A simulator driver's lap belt needs two firm anchors behind the seat. The seat is a folded aluminium shell, only 4 mm thick and 420 mm wide, with its back reclined 35°.

Measure along the front of the back, upward from its fold with the seat base, and sideways from the centre line. The belt's bolts are M10 × 50. They come through from the front at 85 mm up and 190 mm to either side, and end 18 mm behind the shell's rear face. Two upright ribs, 6 mm thick, stand behind the shell at 135 mm to either side; we will slot them to suit your part. The cockpit floor lies 74 mm below the bolts.

Allow 1 kN on each anchor in any direction, for a hard stop on the end buffers. One is needed a year. The seat frame is welded aluminium and painted.

A 4 mm shell has fewer than three turns of M10 thread and would bulge under a pull. The bolts need thicker metal behind it, and a path into the ribs.

A straight bar gives both: 50 × 20 mm 6061-T6, sawn to the shell's full 420 mm. It is tapped M10 right through, 20 mm from each end. The bolts engage over 18 mm, or 1.8 diameters, which suits aluminium.

The bar runs through both ribs and is welded to them and to the shell. Each anchor then hangs only 52 mm outside its rib. At 1 kN that is 52 N m on a section modulus of 3,333 mm³, or 16 MPa.

The 50 mm side lies along the seat's back. It leaves 20 mm of metal on each side of the thread and keeps the bar's lowest edge about 39 mm above the floor. The threads are masked when the seat is painted.

CAD program (build123d, mm):

```python
"""Harness beam. The origin is the middle of its left end, as the driver sits; x runs along the bar, y down the seat's back and z forward, toward the shell.
LAP_ANCHOR counts from the top of the back: 545 down from there is 85 up from the fold."""

import math
from collections import namedtuple
from build123d import *

X, Y, Z = Vector(1, 0, 0), Vector(0, 1, 0), Vector(0, 0, 1)
SIDES = (1, -1)
Holes = namedtuple("Holes", "at along d depth thread pitch", defaults=(0, 0))  # thread: tapped depth; pitch, if fine
Section = namedtuple("Section", "w h wall corner", defaults=(0,))  # round where h is 0, solid where wall is 0
Bar = namedtuple("Bar", "section length mitres plane")
Strip = namedtuple("Strip", "path width t radius")  # path: the corners of its inner face, turning left


def polar(angle, radius, across=0, z=0):
    return Vector(radius, across, z).rotate(Axis.Z, angle)


def pierce(p, q, plane):
    """Where the line through p and q meets the plane."""
    return p + (q - p) * ((plane.origin - p).dot(plane.z_dir) / (q - p).dot(plane.z_dir))


def bar(section, p, q, ends=None, up=Z):
    """A sawn length on the line from p to q, cut square or to two planes."""
    p, q = Vector(p), Vector(q)
    ends = ends or [Plane(end, z_dir=q - p) for end in (p, q)]
    a, b = (pierce(p, q, end) for end in ends)
    plane = Plane(a, b - a, up)
    mitres = [-math.degrees(math.atan(end.z_dir.dot(plane.y_dir) / end.z_dir.dot(plane.x_dir))) for end in ends]
    return Bar(section, (b - a).length, mitres, plane)


PITCH = {3: 0.5, 4: 0.7, 5: 0.8, 6: 1, 8: 1.25, 10: 1.5, 12: 1.75, 16: 2, 24: 3}
SEAT_BACK, RECLINE = 630, 35  # the back ends at the shoulders
SEAT = Strip([tuple(Vector(-150, 4) + polar(90 + RECLINE, SEAT_BACK))[:2], (-150, 4), (100, 4), (386, 169)], 420, 4, 6)
LAP_ANCHOR = (545, 190)
SEAT_FACES = [Plane((p[0], 0, p[1]), run := Vector(q[0] - p[0], 0, q[1] - p[1]), run.cross(Y)) for p, q in zip(SEAT.path, SEAT.path[1:])]
BEAM_FLAT = Section(50, 20, 0)  # under the seat's back: it leads the lap belt's pull into the ribs
HARNESS_BEAM = bar(BEAM_FLAT, *(SEAT_FACES[0].from_local_coords((LAP_ANCHOR[0], side * SEAT.width / 2, -SEAT.t - BEAM_FLAT.h / 2)) for side in SIDES), up=SEAT_FACES[0].z_dir)
BEAM_TAPS = Holes([Vector(SEAT.width / 2 + side * LAP_ANCHOR[1], 0, BEAM_FLAT.h / 2) for side in SIDES], -Z, 10, BEAM_FLAT.h, BEAM_FLAT.h)


def outline(corners, radius=0, plane=Plane.XY):
    """A polygon with rounded corners."""
    area = sum(p[0] * q[1] - p[1] * q[0] for p, q in zip(corners, [*corners[1:], corners[0]]))
    with BuildSketch(plane) as sketch:
        Polygon(*(corners if area > 0 else corners[::-1]), align=None)
        if radius:
            fillet(sketch.vertices(), radius)
    return sketch.sketch


def drill(*patterns):
    """Drills and taps the piece in work."""
    for holes in patterns:
        core = holes.d - (holes.pitch or PITCH[holes.d]) if holes.thread else holes.d
        steps = [(holes.d, holes.thread), (core, holes.thread)] if holes.thread else []
        corners = dict.fromkeys([(0, 0), (holes.d, 0), *steps, (core, holes.depth), (0, holes.depth + 0.3 * core)])
        bit = Solid.revolve(Face(Wire.make_polygon([(d / 2, 0, z) for d, z in corners])), 360, Axis.Z)
        add([Plane(p, z_dir=holes.along).location * bit for p in holes.at], mode=Mode.SUBTRACT)


def sawn(cut, *holes):
    """A length of stock along x."""
    w, h, wall, corner = cut.section
    with BuildPart() as piece:
        with BuildSketch(Plane.YZ.offset(-w)):
            for less, mode in [(0, Mode.ADD), (wall, Mode.SUBTRACT)][:2 if wall else 1]:
                if h:
                    add(outline(oblong(w - 2 * less, h - 2 * less), max(corner - less, 0)), mode=mode)
                else:
                    Circle(w / 2 - less, mode=mode)
        extrude(amount=cut.length + 2 * w)
        for x, mitre, keep in zip((0, cut.length), cut.mitres, (Keep.TOP, Keep.BOTTOM)):
            split(bisect_by=Plane(X * x, z_dir=polar(-mitre, 1)), keep=keep)
        drill(*holes)
    return piece.part


def oblong(length, width, x=0, y=0):
    return [(x + i * length / 2, y + j * width / 2) for i, j in ((-1, -1), (1, -1), (1, 1), (-1, 1))]


result = sawn(HARNESS_BEAM, BEAM_TAPS)
```
